The wrist of a palletizing robot swings on the end of its forearm. This part is the pivot: fixed in the wrist's cheek, it reaches through the forearm's bearings. Distances count from the cheek's face toward the forearm.

- Cheek: bore 50 H7, 36 mm long, with a 0.8 mm chamfer at its back face. Its back face has six M6 threads on a 73 mm circle, within a boss 98 mm across.
- Forearm eye: from 4 to 116 mm. It holds two taper roller bearings of 50 mm bore, each set 8 mm in from its face. A loose spacer ring fills the 12 mm between the cheek and the first bearing.
- A cap sets the bearings' preload from the far end. Its face sits at 108 mm on a shim of 0.2 to 0.8 mm. It has a spigot 20 mm across and 3 mm long, and six M6 screws on a 37 mm circle.
- Load in an emergency stop: 9 kN radially and 1.5 kN m of bending at the cheek's face.
- Yearly need: 300.

Bending at the cheek's face governs. A solid 50 mm section has a modulus of 12,270 mm³, so 1.5 kN m gives 122 MPa. That is moderate for 42CrMo4, and the bearings' bore can set the diameter.

The part is turned from bar, drilled, and ground to 49.98 mm along the whole journal. The cones can then slide when the cap sets them, and the shaft can be drawn out for a bearing change. The corner between journal and head has a radius of 0.5 mm: no grinding wheel leaves a sharp one, which would also raise the stress there. The 0.8 mm chamfer of the cheek's bore clears this radius.

A head 92 mm across and 10 mm thick sits on the back of the cheek. Six counterbored holes take its M6 screws, so no press fit is needed. The journal ends at 107.5 mm, which leaves room for a 0.5 mm shim under the cap. A recess 20 mm across and 4 mm deep centres the cap's 3 mm spigot, and six M6 threads 13 mm deep pull it down.

The part in CadQuery (millimetres):

```python
"""Wrist shaft."""

import math
import cadquery as cq

PITCH = {6: 1}
CLEAR = {6: 6.6}

LINK_BEARING_BORE = 50  # taper roller bearing 32910
SEAL_ROOM = 8
LUG_W = 36
PIVOT_GAP = 4
CAP_CIRCLE = 37
CAP_SPIGOT = 20
NOSE_HALF = 56
WRIST_SHAFT_HEAD, WRIST_SHAFT_CIRCLE = 92, 73
CONE_PLAY = 0.02
CAP_SPIGOT_H = 3
PIN_R = (LINK_BEARING_BORE - CONE_PLAY) / 2
SHIM_T = 0.5  # between pin and cap; the fitter picks one of 0.2 to 0.8 to set the bearings' preload

WRIST_SHAFT_TOP = PIVOT_GAP + 2 * NOSE_HALF - SEAL_ROOM - SHIM_T
WRIST_HEAD_T = 10
WRIST_CORNER = 0.5  # left by the grinding wheel between journal and head; the chamfer of the cheek's bore clears it

head_r = WRIST_SHAFT_HEAD / 2
bottom = -LUG_W - WRIST_HEAD_T
corner_mid = WRIST_CORNER * (1 - math.sqrt(0.5))

# Head and pin, with the recess that takes the cap's spigot
piece = (
    cq.Workplane("XZ")
    .moveTo(0, bottom)
    .lineTo(head_r - 1.5, bottom)
    .lineTo(head_r, bottom + 1.5)
    .lineTo(head_r, -LUG_W)
    .lineTo(PIN_R + WRIST_CORNER, -LUG_W)
    .threePointArc((PIN_R + corner_mid, -LUG_W + corner_mid), (PIN_R, -LUG_W + WRIST_CORNER))
    .lineTo(PIN_R, WRIST_SHAFT_TOP - 1)
    .lineTo(PIN_R - 1, WRIST_SHAFT_TOP)
    .lineTo(CAP_SPIGOT / 2 + 0.5, WRIST_SHAFT_TOP)
    .lineTo(CAP_SPIGOT / 2, WRIST_SHAFT_TOP - 0.5)
    .lineTo(CAP_SPIGOT / 2, WRIST_SHAFT_TOP - CAP_SPIGOT_H - 1)
    .lineTo(0, WRIST_SHAFT_TOP - CAP_SPIGOT_H - 1)
    .close()
    .revolve(360, (0, 0, 0), (0, 1, 0))
)

# Cap threads: M6, 13 deep, with the pilot drill's hole below
thread_d, thread_depth = 6, 13
pilot_d = thread_d - PITCH[thread_d]
pilot_depth = thread_depth + 2 * PITCH[thread_d]
tapped = (
    cq.Workplane("XZ")
    .polyline([
        (0, -pilot_depth - 0.3 * pilot_d),
        (pilot_d / 2, -pilot_depth),
        (pilot_d / 2, -thread_depth),
        (thread_d / 2, -thread_depth),
        (thread_d / 2, 0.5),
        (0, 0.5),
    ])
    .close()
    .revolve(360, (0, 0, 0), (0, 1, 0))
    .val()
)
cap_threads = (
    cq.Workplane("XY", origin=(0, 0, WRIST_SHAFT_TOP))
    .polarArray(CAP_CIRCLE / 2, 0, 360, 6)
    .eachpoint(lambda loc: tapped.moved(loc))
)
piece = piece.cut(cap_threads)

# Counterbored screw holes through the head
result = (
    piece.faces("<Z")
    .workplane(origin=(0, 0, 0))
    .polarArray(WRIST_SHAFT_CIRCLE / 2, 0, 360, 6)
    .cboreHole(CLEAR[6], 11, 5)
)
```
